An encoder's code wheel must run true on the rear shaft of a motor, at a fixed distance from a shoulder. Measure from that shoulder toward the shaft's end.

- Shaft: 6.337 to 6.343 mm, 18.5 mm long. The shoulder's flat is 9.2 mm across.
- Wheel: etched metal, 25.4 mm across, 0.2 thick, bore 10.04. Its rear face belongs at 11 mm, and it is bonded.
- Up to 6 mm from the shoulder, the part lies in a hole 14 mm across.
- The optical reader reaches to 9.2 mm from the axis on both sides of the wheel, which turns in the reader's slot, from 9.7 to 11.5 mm. The reader is fitted after the part is locked, and comes off before it.
- It is locked with a key that comes in from the side at 14.7 mm.
- Up to 4,800 rpm in both directions; it must come off again for service.
- 2,000 a year.

The wheel's distance should come from the part and not from a gauge at assembly. So the hub has a nose, 9 mm across and 11 long, that runs up to the shoulder, and the face behind it carries the wheel. Nose, wheel seat, pilot and bore are turned in one chucking, which keeps the wheel square and central.

The bore is 6.36 H7. It slides on by hand and can sit at most about 0.02 mm off centre. A pilot of 10 h7, 1.5 long, centres the wheel for bonding. Its play adds up to 0.03 mm, so the wheel can run about 0.05 mm off centre.

A turning tool leaves a radius in an inside corner, and one of 0.2 at the pilot's foot would hold the wheel about 0.1 mm off its seat. So a groove round the pilot's foot, 0.5 wide, is sunk 0.3 deep into the seat. Such a radius then ends 0.1 mm below the seat, and a ring 2 mm wide is left to bond the wheel to.

The body behind is 15 mm across, 1.7 mm clear of the reader, and 7.5 long, so it ends flush with the shaft. Its wall takes an M3 set screw 3.7 mm behind the wheel's seat, where the key arrives. Aluminium 6061 turns easily and adds little inertia.

The model, in build123d:

```python
"""Wheel hub. z = 0 is the face that carries the code wheel, 11 mm from the shaft's shoulder; +Z points back to the shoulder.

Names that end in _S are stations along the shaft from the motor's mounting face, positive toward its output.
"""

from math import cos, radians, sin
from build123d import *

BODY_L = 173.8
M3 = (3, 0.5, 2.5)
BELL_SHOULDER = 3
REAR_BEARING_S = -BODY_L + BELL_SHOULDER
JOURNAL_END = 2.5  # each journal runs on past its bearing, for the circlip
DSUB_DEPTH = 14.2
HUB_D = 15
HUB_L = 7.5
HUB_PILOT_D = 10
HUB_PILOT_L = 1.5
HUB_GROOVE_W, HUB_GROOVE_DEPTH = 0.5, 0.3  # sunk into the wheel's seat round the pilot's foot, to keep the tool's radius clear of the wheel
HUB_BORE = 6.36
HUB_EDGE = 0.3
HUB_NOSE_D, HUB_NOSE_L = 9, 11  # it seats on the shaft's shoulder, and leaves the wheel 0.5 of room behind and 1.1 in front, where the rotor floats
HUB_S = REAR_BEARING_S - JOURNAL_END - HUB_NOSE_L
DSUB_S = -BODY_L - DSUB_DEPTH
SET_SCREW_Z = DSUB_S - HUB_S  # where the key comes in, 14.7 from the shoulder
UP = (Align.CENTER, Align.CENTER, Align.MIN)


def polar(r, angle):
    return r * cos(radians(angle)), r * sin(radians(angle))


def outline(points, plane=Plane.XY):
    """A polygon; a third number rounds that corner."""
    with BuildSketch() as sketch:
        with BuildLine():
            Polyline([p[:2] for p in points], close=True)
        make_face()
        for x, y, *radius in points:
            if radius:
                fillet(sketch.vertices().sort_by_distance((x, y, 0))[0], radius[0])
    return plane * sketch.sketch


def half_section(points):
    """(radius, height) points, to revolve about Z."""
    return outline(points, Plane.XZ)


def radial_plane(angle, r, z):
    """Square to the radius at that angle, looking outward; its X runs along -Z, toward the shaft's end."""
    return Plane((*polar(r, angle), z), x_dir=(0, 0, -1), z_dir=(*polar(1, angle), 0))


def hub_contour():
    """(radius, z) from the wheel hub's nose to its rim."""
    nose, pilot, c = HUB_NOSE_D / 2, HUB_PILOT_D / 2, HUB_EDGE
    return [(nose - c, HUB_NOSE_L), (nose, HUB_NOSE_L - c), (nose, HUB_PILOT_L + pilot - nose), (pilot, HUB_PILOT_L),
            (pilot, -HUB_GROOVE_DEPTH), (pilot + HUB_GROOVE_W, -HUB_GROOVE_DEPTH), (pilot + HUB_GROOVE_W, 0), (HUB_D / 2, 0)]


bore = HUB_BORE / 2
with BuildPart() as hub:
    revolve(half_section([(bore + HUB_EDGE, HUB_NOSE_L), *hub_contour(), (HUB_D / 2, -HUB_L), (bore, -HUB_L), (bore, HUB_NOSE_L - HUB_EDGE)]), Axis.Z)
    with Locations(radial_plane(90, 0, SET_SCREW_Z)):
        Cylinder(M3[0] / 2, HUB_D, align=UP, mode=Mode.SUBTRACT)

result = hub.part
```
